We need the rear of two cross beams that carry an underwater vehicle's lift fitting. Datum: the deck's top face, on the centreline.

- The beam spans between two plastic side plates whose inner faces are 320 mm either side. Each has 9 mm holes at heights 18 and 73 mm, for M8 screws that reach 17 mm past the face.
- The lift fitting's base lies at height 108 mm, with M8 screws 35 mm either side of the middle, reaching 24 mm down.
- Foam blocks leave room from 10 mm ahead of the screw line to 26 mm behind it.
- A zinc anode with an M6 stud goes on the forward face, in the middle.

At launch the fitting pulls up with 1.2 kN here. The beam lives in sea water, and people reach past it. Weight matters. Twelve a year.

The pull is 606 N at each lift screw, carried 285 mm out to the side plates. I mill the beam from 6061-T6 plate, 640 x 108 mm, and hard-anodise it.

The screws enter its edges, and that sets the thickness: 15 mm leaves 3.5 mm of metal on each side of an M8 thread. Side threads are 20 mm deep, the lift threads 28 mm.

A solid plate would weigh 2.8 kg. Six windows bring it to about 1.5 kg and leave 16 mm chords above and below. At the inner window the chords carry 7 MPa from bending and 18 MPa from shear, about 25 MPa against a yield of 240. The middle 92 mm stays solid for the lift screws and the anode's hole. I tap that hole M6 after anodising, since the coat insulates and the zinc protects the beam only if it touches bare metal. Window corners have a 12 mm radius. All face edges are broken by 0.4 mm for hands and cables.

The model, in build123d:

```python
"""Rear bulkhead, in the vehicle's coordinates: x runs aft, y to starboard, z up. The deck's top face is at z = 372, the screw line at x = 613."""

import math
from build123d import *

WIDTH = 680
PLATE = 20
INSIDE = WIDTH / 2 - PLATE  # half the room between the side plates
CORNER = 6  # radius of routed inside corners
EDGE_BREAK = 0.4  # on the milled aluminium pieces that hands and cables meet
DECK_Z = 362
DECK_TOP = DECK_Z + PLATE / 2
BULKHEAD_X, BULKHEAD_BOLTS, BULKHEAD_LEG = (428, 613), (445, 390), 330
BULKHEAD_T, BULKHEAD_THREAD, CHORD = 15, 20, 16  # aluminium
BULKHEAD_WINDOWS, LEG_TOP, BULKHEAD_CORNER = ((46, 120), (136, 206), (222, 286)), 402, 2
FLOAT_UNDER = 480
BLADE_Z = 157
NOZZLE_Z = (127, 192)
PORT = 12
PORT_PITCH = 1.5
POWER_PORT = 16
VECTOR, LEAN = 40, 12
BOW_NOZZLE, STERN_NOZZLE, LEVEL_Z = (228, 236), (925, 142), 226  # all four blow aft: the bow pair through the side windows, the stern pair out of the open stern
UPRIGHT_X, UPRIGHT_Y, UPRIGHT_TOP = 322, 222, 528
STERN_X, STERN_TOP = 852, 495
SADDLE_Z = {"level": 42, "upright": 27, "stern": 55, "tilt": 91}  # along the housing
FOOT_SCREWS = 13
SHORT_REACH = BULKHEAD_X[0] - BULKHEAD_T / 2 - UPRIGHT_X
GLAND = 32
LIFT_BOLT_Y = 35
PITCH = {3: 0.5, 4: 0.7, 5: 0.8, 6: 1, 8: 1.25, 10: 1.5, PORT: PORT_PITCH, POWER_PORT: 1.5, GLAND: 1.5}
CLEAR = {3: 3.4, 4: 4.5, 5: 5.5, 6: 6.6, 8: 9}
X, Y, Z = Vector(1, 0, 0), Vector(0, 1, 0), Vector(0, 0, 1)
SIDES = (-1, 1)


def spot(x, y, z, way=Z, x_dir=None):
    """A place whose z looks along way."""
    return Location(Plane((x, y, z), x_dir=x_dir, z_dir=way))


def outline(points, radius=0):
    """A flat polygon with rounded corners."""
    with BuildSketch() as sketch:
        Polygon(*points, align=None)
        if radius:
            fillet(sketch.vertices(), radius)
    face = sketch.face()
    return face if face.normal_at().Z > 0 else -face


def corners(profile):
    """The corners (diameter, z) of a turned profile; a third figure is that corner's chamfer."""
    points = []
    for before, (d, z, *edge), after in zip(profile[-1:] + profile, profile, profile[1:] + profile[:1]):
        for other in (before, after) if edge else (None,):
            step = Vector((other[0] - d) / 2, other[1] - z).normalized() * edge[0] if edge else Vector()
            points.append((d + 2 * step.X, z + step.Y))
    return points


def half_section(profile):
    """The face that is revolved about z."""
    return Plane.XZ * outline([(d / 2, z) for d, z in corners(profile)])


def holes(places, d, depth, point=False):
    """Holes that go in at each place, against its z; blind ones end in the drill's point."""
    cutter = Solid.revolve(half_section([(0, 0), (d, 0), (d, -depth), (0, -depth - 0.3 * d * point)]), 360, Axis.Z)
    add([place * cutter for place in places], mode=Mode.SUBTRACT)


def tapped(places, d, depth):
    """Blind threads, drilled three pitches deeper."""
    holes(places, d, depth)
    holes(places, round(d - PITCH[d] + 0.01, 1), depth + 3 * PITCH[d], point=True)


def rounded_inside(sketch, radius=CORNER):
    """Rounds the inside corners of a sketch, as the cutter leaves them."""
    face = sketch.face()
    around = [Vector(math.cos(k * math.pi / 12 + 0.1), math.sin(k * math.pi / 12 + 0.1)) * 0.2 for k in range(24)]
    inside = [v for v in sketch.vertices() if sum(face.is_inside(Vector(v) + step) for step in around) > 13]
    if inside:
        fillet(inside, radius)


def thruster_places():
    """Each thruster's name, place, propeller hand and kind of mounting. A thruster's -y looks at the plate that carries it."""
    c, s = math.cos(math.radians(VECTOR)), math.sin(math.radians(VECTOR))
    up, out = math.cos(math.radians(LEAN)), math.sin(math.radians(LEAN))
    found = []
    for side, hand in zip(SIDES, ("port", "starboard")):
        for end, (x, y), way in (("bow", BOW_NOZZLE, Vector(c, side * s, 0)), ("stern", STERN_NOZZLE, Vector(c, -side * s, 0))):
            found.append((f"{hand} {end}", spot(x, side * y, LEVEL_Z, way, way.cross(Z)) * Pos(0, 0, -BLADE_Z), side, "level"))
        way = Vector(0, -side * out, up)
        found.append((f"{hand} vertical", spot(UPRIGHT_X, side * UPRIGHT_Y, UPRIGHT_TOP, way, way.cross(X)) * Pos(0, 0, -NOZZLE_Z[1]), side, "upright"))
    return found + [("stern vertical", spot(STERN_X, 0, STERN_TOP - NOZZLE_Z[1], Z, Y), 1, "stern")]


THRUSTERS = thruster_places()


def thruster_saddles(kind):
    return [place * Pos(0, 0, SADDLE_Z[kind]) for _, place, _, mounting in THRUSTERS if mounting == kind]


def leg_screws(saddle, reach, plate=PLATE):
    """Where a thruster saddle's screws go into the far face of its plate."""
    return [saddle * spot(0, -reach - plate, side * FOOT_SCREWS, -Y) for side in SIDES]


BULKHEAD_SCREWS = {name: [(x, z) for z in BULKHEAD_BOLTS] for name, x in zip(("Front bulkhead", "Rear bulkhead"), BULKHEAD_X)}


def across(x, face, thick=PLATE):
    """A face drawn in (y, z), set on the front side of the upright plate at x."""
    return Plane.YZ.offset(x - thick / 2) * face


def bulkhead_anode(member):
    """On the face that looks at the other bulkhead."""
    x = BULKHEAD_SCREWS[member][0][0]
    way = 1 if x == BULKHEAD_X[0] else -1
    return spot(x + way * BULKHEAD_T / 2, 0, (DECK_TOP + FLOAT_UNDER) / 2, X * way)


member = "Rear bulkhead"
legs = False

bolts = BULKHEAD_SCREWS[member]
x, low, high = bolts[0][0], DECK_TOP + CHORD, FLOAT_UNDER - CHORD
half = [(INSIDE, FLOAT_UNDER)] + ([(INSIDE, BULKHEAD_LEG), (205, BULKHEAD_LEG), (205, DECK_TOP)] if legs else [(INSIDE, DECK_TOP)])
with BuildPart() as plate:
    with BuildSketch() as face:
        add(outline(half + [(-y, z) for y, z in half[::-1]]))
        for (inner, outer), sill in zip(BULKHEAD_WINDOWS, (low, low, LEG_TOP if legs else low)):
            with Locations(*[(side * (inner + outer) / 2, (sill + high) / 2) for side in SIDES]):
                RectangleRounded(outer - inner, high - sill, 12, mode=Mode.SUBTRACT)
        rounded_inside(face)
        fillet(face.vertices().group_by(Axis.Y)[0], BULKHEAD_CORNER)
    extrude(across(x, face.face(), BULKHEAD_T), BULKHEAD_T)
    chamfer(plate.faces().filter_by(Axis.X).edges(), EDGE_BREAK)
    tapped([spot(x, side * INSIDE, z, Y * side) for _, z in bolts for side in SIDES], 8, BULKHEAD_THREAD)
    tapped([spot(x, side * LIFT_BOLT_Y, FLOAT_UNDER) for side in SIDES], 8, BULKHEAD_THREAD + 8)
    holes([bulkhead_anode(member)], 6, BULKHEAD_T)
    if legs:
        holes([screw for saddle in thruster_saddles("upright") for screw in leg_screws(saddle, SHORT_REACH, BULKHEAD_T)], CLEAR[8], BULKHEAD_T)

result = plate.part
```
